Needed: the sliding tube that packs the edge of a moulded disc's centre hole, then pushes the disc off. Forty a year.

Distances are behind the cavity floor:
- Rest: front end at 0.5, rear end on a plate face at 71.3 that has a 22 mm hole.
- Packing: a punch inside it, stem 15.142 mm, pushes its rear end forward by 0.5 with a 21.8 mm neck. The neck's root radius is 0.5 mm.
- Ejection: at least 2.5 mm past the floor with 500 N, from air at 5 bar, and back by air.
- Cylinder: 44 mm bore from 71.3 to 62.5, then wider up to a stop at 60.3.
- Guide: 20 mm bore from 60.3 to the floor, with a 0.4 mm chamfer at its rear mouth. Return air must not reach the cavity.
- Melt: 400 bar on the front end. Mould up to 120 °C. No lubricant.

A piston on the tube does the ejecting. At 43.8 mm it nearly fills the cylinder, and 5 bar on 1,340 mm² gives 670 N forward. Its front face stands at 63.8, so it travels 3.5 mm and the front end rises 3 mm past the floor. There the piston's 2 mm O-ring bears on the cylinder at about 63.3, still within the 44 mm bore.

The root radius between piston and stem is 0.3 mm, so it ends within the 0.4 mm chamfer at the guide's mouth. At 0.5 mm it would be 20.012 mm across behind that chamfer, and the sleeve would wedge in the 20 mm bore about 0.04 mm before the stop, and could jam there.

The melt pushes on the ring between 15.15 and 20 mm with 134 × 40 = 5.4 kN. The weakest section is the stem's O-ring groove, 18.4 mm across: 5.4 kN on 86 mm² is 63 N/mm². That seal stays inside the guide bore over the whole stroke and keeps return air from the cavity.

The rear of the bore flares to 16.55 mm, which clears the neck's root radius. The stem is relieved over 28 mm, so that only two lands need the 0.008 mm fit. Its front edge is square, as it shapes the disc.

Sliding dry calls for hard 440C with a DLC coat. The part is turned, hardened and ground before coating.

CAD program (build123d, mm):

```python
"""Ejector sleeve. z runs forward from its rear end, which at rest is 71.3 behind the cavity floor."""

from math import radians, tan
from build123d import *

TOP = (0, 1, 0)
BOTTOM = (0, -1, 0)
FAR = (1, 0, 0)
THREADS = {"M4": (4, 0.7, 3.3), "M5": (5, 0.8, 4.2), "M6": (6, 1, 5), "M8": (8, 1.25, 6.8), "M8x1": (8, 1, 7),
           "M10": (10, 1.5, 8.5), "M12": (12, 1.75, 10.2), "M16": (16, 2, 14), "M20x1.5": (20, 1.5, 18.5),
           "M30x1.5": (30, 1.5, 28.5), "R1/8": (9.73, 0.907, 8.8), "R1/4": (13.16, 1.337, 11.8), "R3/8": (16.66, 1.337, 15)}

class Turned:
    def __init__(self, outside, inside=(), grooves=(), sharp=()):
        self.outside, self.inside, self.grooves, self.sharp = outside, inside, grooves, sharp

DIE_T = 81
INTER_T = 29
BACK_T = 10
INTER_W = DIE_T
RING_W = INTER_W + INTER_T
CUT_D = 15.15
MIRROR_T = 16
STAMPER_T = 0.3
MIRROR_W = RING_W + BACK_T
STAMPER_W = MIRROR_W + MIRROR_T
CAVITY_W = STAMPER_W + STAMPER_T
EDGE = 0.4
ROOT = 0.3  # it ends within the 0.4 chamfer at the guide's mouth
SLIDE = 0.008
PACK_STROKE = 0.5
SLEEVE_STROKE = 3.5
CYLINDER_D = 44
PISTON_W = 65
GUIDE_W = 76
SEAL_WIDE = 2.65
EJECTOR_L = CAVITY_W - PACK_STROKE - PISTON_W
EJECTOR_SLEEVE = Turned([(28, 1.5), (CYLINDER_D - 0.2, GUIDE_W - SLEEVE_STROKE - PISTON_W), (20 - SLIDE, EJECTOR_L)],
                        [(CUT_D + 1.4, 0.7, CUT_D), (CUT_D, EJECTOR_L)],
                        [(40.7, 3, SEAL_WIDE), (18.4, 13, 1.5), (19.8, 28, 28)], [EJECTOR_L])
DOWN = (Align.CENTER, Align.CENTER, Align.MAX)


def contour(steps):
    """Radius and z along a row of steps."""
    points, z = [], 0
    for d, end, *cone in steps:
        points += [(d / 2, z), ((cone[0] if cone else d) / 2, end)]
        z = end
    return list(dict.fromkeys(points))


def half_section(piece):
    """A turned piece as (radius, z, is a root). Square edges are chamfered and roots rounded, unless they stay sharp."""
    points = contour(piece.outside) + contour(piece.inside or [(0, piece.outside[-1][1])])[::-1]
    section = []
    for before, point, after in zip(points[-1:] + points, points, points[1:] + points[:1]):
        back, ahead = Vector(before) - point, Vector(after) - point
        eased = point[0] > 3 and point[1] not in piece.sharp and min(back.length, ahead.length) > 0.9
        turn = ahead.normalized().cross(back.normalized()).Z * eased
        if turn > 0.999:
            section += [(p.X, p.Y, False) for p in (way.normalized() * EDGE + point for way in (back, ahead))]
        else:
            section.append((*point, turn < -0.999))
    return section


def facing(point, side):
    """A place whose z points to that side and whose y points up, where it can."""
    across = FAR if side in (TOP, BOTTOM) else Vector(TOP).cross(Vector(side))
    return Plane(point, across, side).location


def drill(rows):
    """Cuts holes into the piece that is being built."""
    for hole in rows:
        with Locations(*[facing(point, hole.side) for point in hole.places]):
            Cylinder(hole.d / 2, hole.depth, align=DOWN, mode=Mode.SUBTRACT)
            if not hole.flat:
                with Locations((0, 0, -hole.depth)):
                    Cone(0, hole.d / 2, hole.d / 2 * tan(radians(20)), align=DOWN, mode=Mode.SUBTRACT)
            if hole.thread:
                Cylinder(THREADS[hole.thread][0] / 2, hole.tapped, align=DOWN, mode=Mode.SUBTRACT)
            if hole.cbore:
                Cylinder(hole.cbore[0] / 2, hole.cbore[1], align=DOWN, mode=Mode.SUBTRACT)
            if hole.csink:
                Cone(0, hole.csink / 2, hole.csink / 2, align=DOWN, mode=Mode.SUBTRACT)


def slot(rows):
    """Cuts slots and pockets into the piece that is being built."""
    for row in rows:
        for start, end in row.runs:
            run = Vector(end) - start
            with BuildSketch(Plane(run / 2 + start, run, row.side)) as pocket:
                RectangleRounded(run.length, row.width, row.radius)
            extrude(pocket.sketch, -row.depth, mode=Mode.SUBTRACT)


piece = EJECTOR_SLEEVE
holes = ()
slots = ()

section = half_section(piece)
with BuildPart() as part:
    with BuildSketch(Plane.XZ) as profile:
        Polygon(*[(r, z) for r, z, _ in section], align=None)
        for r, z, root in section:
            if root:
                fillet(profile.vertices().sort_by_distance((r, z))[0], ROOT)
        for d, z, width in piece.grooves:
            with Locations((d / 2, z)):
                Rectangle(d, width, align=Align.MIN, mode=Mode.SUBTRACT)
    revolve(axis=Axis.Z)
    slot(slots)
    drill(holes)

result = part.part
```
